The upright fin of a wooden toy plane also has to hold the tailplane down on the deck, and a child fits it with a screwdriver and no glue. Tailplane and deck are 2.5 mm plates, one on the other, with a common slot of 10.05 x 2.55 mm that runs fore and aft; the tailplane reaches 10.3 mm ahead of the slot's middle and 10.5 mm behind it, the fin may stand up to 40 mm above it, and the deck's underside is open to a screwdriver. Children will lift the whole plane by it, which is 1.2 N, the kit's joint screws are 2.3 x 6 mm with 4.6 mm heads, and 20,000 fins are made a year.

Since the fin gets used as a handle, its joint has to take a straight pull. A tab 10 mm wide goes down through both plates, and a screw from below bites into a 1.8 mm notch in it. The screw's head then clamps deck and tailplane against the fin's shoulders.

The tab is 4.6 mm long in 5 mm of wood, so the head meets the deck first. The notch runs 1.5 mm above the shoulder line, 0.5 mm further than the screw's tip.

The outline is a triangle on a 20.5 mm base, just inside the tailplane's length, with its point swept to the rear. A 5 mm radius rounds that point off, because it is what fingers meet first, and brings the height down to 28 mm.

Everything is a through cut in 2.5 mm plywood, so the laser makes the fin in one pass with no tooling.

The part in CadQuery (millimetres):

```python
"""Fin."""

import cadquery as cq

PLY = 2.5
TAB = 10
TAB_SHORT = 0.2  # for each plate: a tab ends under the far face even in thin sheet, so the screw's head draws the joint tight
NOTCH_W, NOTCH_L = 1.8, 6.5  # the screw cuts its thread in this notch in the tab
FIN_L, FIN_POINT, FIN_R = 20.5, (8.5, 46.5), 5


def tab(plies):
    """A tab that rises from a shoulder at y = 0 through so many plates."""
    length = plies * (PLY - TAB_SHORT)
    return cq.Workplane("XY").center(0, length / 2).rect(TAB, length).extrude(PLY / 2, both=True)


def notch(plies):
    return (
        cq.Workplane("XY")
        .center(0, plies * PLY - NOTCH_L / 2)
        .rect(NOTCH_W, NOTCH_L)
        .extrude(PLY / 2, both=True)
    )


fin = (
    cq.Workplane("XY")
    .polyline([(-FIN_L / 2, 0), (FIN_L / 2, 0), FIN_POINT])
    .close()
    .extrude(PLY / 2, both=True)
    .edges("|Z")
    .edges(">Y")
    .fillet(FIN_R)
    .union(tab(2).rotate((0, 0, 0), (0, 0, 1), 180))
    .cut(notch(2).rotate((0, 0, 0), (0, 0, 1), 180))
)

result = fin
```
